Design the front and rear member of a welded base frame under an 82 kg laboratory cabinet. The frame is 800 mm wide and 555 mm deep outside, and its side members are 50 mm wide and 30 mm high. Legs stand under the corners, centred 23 mm in from both outer faces. The cabinet rests on top and is held by M6 screws from below into moulded-in inserts, 300 mm to either side of the middle and 25 mm in from the frame's outer face. Moulding shrinkage can shift each insert by about 1 mm. Screw heads are 10 mm across and their washers 12 mm. Take half the cabinet's weight, 400 N, on each member. The frame gets wiped with detergent. We need 1200 a year.

The member has to match its neighbours at the corners, so I take the same 50 × 30 mm section as tube with a 2 mm wall, in S235, which welds well. Bare, it would rust under the wiping, so the frame is painted after welding. It is sawn to 800 mm with 45° mitres, which leaves no open tube ends.

With 400 N spread over the 754 mm between legs, the moment is 400 × 754 / 8 = 37.7 N m. The section modulus is about 3000 mm³, so the stress is 13 MPa and the sag about 0.2 mm.

A screw through the full 30 mm height would squeeze the tube. Instead the head goes in through a 15 mm hole in the lower wall and clamps only the upper wall. The hole there is 8 mm, which gives an M6 screw 1 mm of play to each side for the insert's shift. The lower holes are broken by 0.3 mm because hands meet them.

CAD program (build123d, mm):

```python
"""Long rail."""

import math
from build123d import *

WIDTH = 800
EDGE_BREAK = 0.3  # on the cut edges that a hand meets, where a piece is too large to tumble
WIDE_HOLE = 8
BASE_BOLTS = (-300, 300)
RAIL_W, RAIL_H, TUBE_WALL, TUBE_R, HEAD_HOLE = 50, 30, 2, 3, 15
UP = (Align.CENTER, Align.CENTER, Align.MIN)
FLIP = Rot(180, 0, 0)


def mitres(length, width, angle):
    """The plan of a bar with both ends mitred: length along its middle, the long side at +y."""
    more = width * math.tan(math.radians(angle))
    return Face(Wire.make_polygon([(more - length / 2, -width), (length / 2 - more, -width), (length / 2 + more, width), (-length / 2 - more, width)]))


length = WIDTH
bolts = BASE_BOLTS

with BuildPart() as rail:
    with BuildSketch(Plane.YZ):
        RectangleRounded(RAIL_W, RAIL_H, TUBE_R)
        RectangleRounded(RAIL_W - 2 * TUBE_WALL, RAIL_H - 2 * TUBE_WALL, TUBE_R - TUBE_WALL, mode=Mode.SUBTRACT)
    extrude(amount=length / 2, both=True)
    extrude(mitres(length - RAIL_W, RAIL_W, 45), RAIL_H, both=True, mode=Mode.INTERSECT)
    for x in bolts:  # the screw's head goes in through the lower wall
        with Locations((x, 0)):
            Cylinder(WIDE_HOLE / 2, RAIL_H, align=UP, mode=Mode.SUBTRACT)
        with Locations(Pos(x, 0, -RAIL_H / 2) * FLIP):
            CounterSinkHole(HEAD_HOLE / 2, HEAD_HOLE / 2 + EDGE_BREAK, RAIL_H / 2, 90)

result = rail.part
```
